- Job: joins the lead screw's nut to the sliding inner tube of a robot's telescopic forearm.
- Datum: z along the tube from the elbow axis, telescope in; x up.
- Nut: 24 mm barrel from z = 76 to 108. Its flange lies behind z = 76 and has four M5 holes on a 38 mm circle, at 60, 120, 240 and 300° from x.
- Inner tube: 60 outside, 50 inside, begins at z = 100. Nothing may stand proud of its outside.
- Outer tube: bore 67. A plastic slide ring, 20 mm long, runs in it just behind the inner tube and must be held on this part both ways.
- A fixed 8 mm cable tube runs parallel at x = 19 and must pass through along the 500 mm stroke.
- Loads: 2,000 N of push or pull, 3,000 peak; 3.3 kN across at the slide ring.
- 12 a year.

Nearly everything lies round one axis, so the part is turned from bar, then drilled and tapped in a jig. Short threads and thin walls beside the cable hole speak for 7075-T6.

It steps down from the rear. A 64 mm collar, 4 mm thick, clears the outer tube by 1.5 mm all round. A 54 mm seat carries the slide ring, which is trapped between collar and inner tube. A 49.8 mm plug reaches 30 mm into that tube.

Four M5 threads, 13 mm deep, take the nut: 750 N each at 3,000 N. Three radial M5 at z = 118 hold the tube, countersunk so that they stay flush. Each sees 1,000 N of shear on 14.2 mm², or 70 MPa. They stand at 60, 180 and 300°, clear of the cable tube at the top.

The cable hole is 8.5 mm. It leaves 1.6 mm of wall to the plug's outside and 2.6 mm to the nut's bore.

CAD program (FreeCAD, mm):

```python
"""Nut carrier."""

import math
import FreeCAD as App
import Part
from FreeCAD import Vector


def polar(radius, angle):
    return (radius * math.cos(math.radians(angle)), radius * math.sin(math.radians(angle)))


INNER_D, INNER_WALL, INNER_X = 60, 5, (100, 838)
PISTON_X = 76
PISTON_SCREW_X = 118
NUT_SCREWS = [polar(19, a) for a in (60, 120, 240, 300)]
CARRIER_COLLAR = 4
GUIDE_SEAT_R = 27
CABLE_WAY = 19
PITCH = {3: 0.5, 4: 0.7, 5: 0.8, 6: 1, 8: 1.25, 10: 1.5, 16: 1.5, 20: 1.5}
UP = Vector(0, 0, 1)


def turned(*corners):
    """Revolves corners (radius, z) or (radius, z, chamfer) about z."""
    spots = [Vector(corner[0], 0, corner[1]) for corner in corners]
    points = []
    for k, corner in enumerate(corners):
        here = spots[k]
        if len(corner) == 3:
            for other in (spots[k - 1], spots[(k + 1) % len(spots)]):
                points.append(here + (other - here).normalize() * corner[2])
        else:
            points.append(here)
    profile = Part.Face(Part.makePolygon(points + points[:1]))
    return profile.revolve(Vector(0, 0, 0), UP, 360)


def holes(places, diameter, depth):
    return [Part.makeCylinder(diameter / 2, depth, point, way) for point, way in places]


def tapped(places, size, depth):
    """Blind threads, drilled deeper than they are tapped; a thread right through is a hole of its size."""
    core = round((size - PITCH[size]) * 20) / 20
    return holes(places, size, depth) + holes(places, core, depth + 2.5 * PITCH[size])


INNER_SCREWS = [
    (Vector(*polar(INNER_D / 2 - INNER_WALL, angle), PISTON_SCREW_X), Vector(*polar(-1, angle), 0))
    for angle in (60, 180, 300)
]


def make_nut_carrier():
    """Takes the telescope's pull from the lead screw's nut to the inner tube: at 3000 N, 750 N on each M5 of the nut and 70 MPa of shear in the three of the tube. z along the tube, x up."""
    plug, collar, end = INNER_D / 2 - INNER_WALL - 0.1, PISTON_X + CARRIER_COLLAR, INNER_X[0] + 30
    body = turned(
        (12.1, PISTON_X, 0.5),
        (32, PISTON_X, 0.5),
        (32, collar),
        (GUIDE_SEAT_R, collar),
        (GUIDE_SEAT_R, INNER_X[0], 0.5),
        (plug, INNER_X[0]),
        (plug, end, 1),
        (12.1, end),
    )
    cuts = holes([(Vector(CABLE_WAY, 0, PISTON_X), UP)], 8.5, end - PISTON_X)
    cuts += tapped([(Vector(x, y, PISTON_X), UP) for x, y in NUT_SCREWS], 5, 13)
    cuts += holes(INNER_SCREWS, 5, 14)
    for tool in cuts:
        body = body.cut(tool)
    return body.removeSplitter()


result = make_nut_carrier()
Part.show(result)
```
